A printed cover surrounds a medical cart's column. Its open top slopes 23° and needs a finished edge. This part edges the rear half; another edges the front.

- Datum: the column's axis in the sloping plane, x forward.
- The cover's top edge is a 3 mm wall, 240 mm wide, ending 201 mm behind the axis with 50 mm outside corners. The halves meet at x = 0.
- A 190 mm square column slides vertically through the opening and must never touch. In the sloping plane it reaches 103 mm back, and 0.42 mm further for each millimetre above the cover's edge. Near its top, screw heads stand 2.75 mm out from its back and left side, and they pass through the opening too.
- It carries only a hand's push and is wiped with disinfectant.
- The joint to the cover shows no screws.
- 80 a year.

The edge needs a flat, smooth piece with a large outline, so I rout it from 12 mm ABS sheet, paint it and bond it to the cover. No tool has to be made for 80 a year.

The outside follows the cover's outline. The band is 15 mm wide, which overhangs the 3 mm wall inward and leaves 10 mm beside the column, or 7 mm at its screw heads. The outer top edge is rounded by 5 mm, since hands rest there.

A plain U would have two long free arms. A 15 mm web ties them together behind the column, with its front edge at x = -113. At the top face, 12 mm up, the column reaches 108 mm back, so over 4 mm stays free. Its screw heads reach 3 mm further, to 111.3 mm, and clear the web by only 1.7 mm, so the rim is bonded on within 0.5 mm of its place. The opening behind the web is left through. The ends stop 0.4 mm short of the split, so the two halves don't press on each other.

The model, in CadQuery:

```python
"""Rim."""

import math
import cadquery as cq

SHROUD = [(615, 16, -123, 125), (720, 18, -123, 123), (810, 20, -125, 122), (870, 22, -140, 121), (905, 23, -162, 120), (929, 23, -185, 120)]  # z, slant, back, half width
SHROUD_R = 50
RIM_W = 15
RIM_T = 12
RIM_WEB_X = -113


def plan(x0, x1, half):
    """A block from x0 to x1, as thick as the rim."""
    return cq.Workplane("XY").center((x0 + x1) / 2, 0).rect(x1 - x0, 2 * half).extrude(RIM_T)


_, slant, back, half = SHROUD[-1]
x0, x1 = (x / math.cos(math.radians(slant)) for x in (back, half))
inside, r = half - RIM_W, SHROUD_R - RIM_W

rim = plan(x0, x1, half).edges("|Z").fillet(SHROUD_R).faces(">Z").edges().fillet(5)

# a web crosses behind the column
rear = plan(x0 + RIM_W, RIM_WEB_X - RIM_W, inside)
rear = rear.edges("|Z and <X").fillet(r).edges("|Z and >X").fillet(6)
front = plan(RIM_WEB_X, x1 - RIM_W, inside)
front = front.edges("|Z and >X").fillet(r).edges("|Z and <X").fillet(6)
rim = rim.cut(rear).cut(front)

rim = rim.intersect(plan(-300, -0.4, 150))

result = rim
```
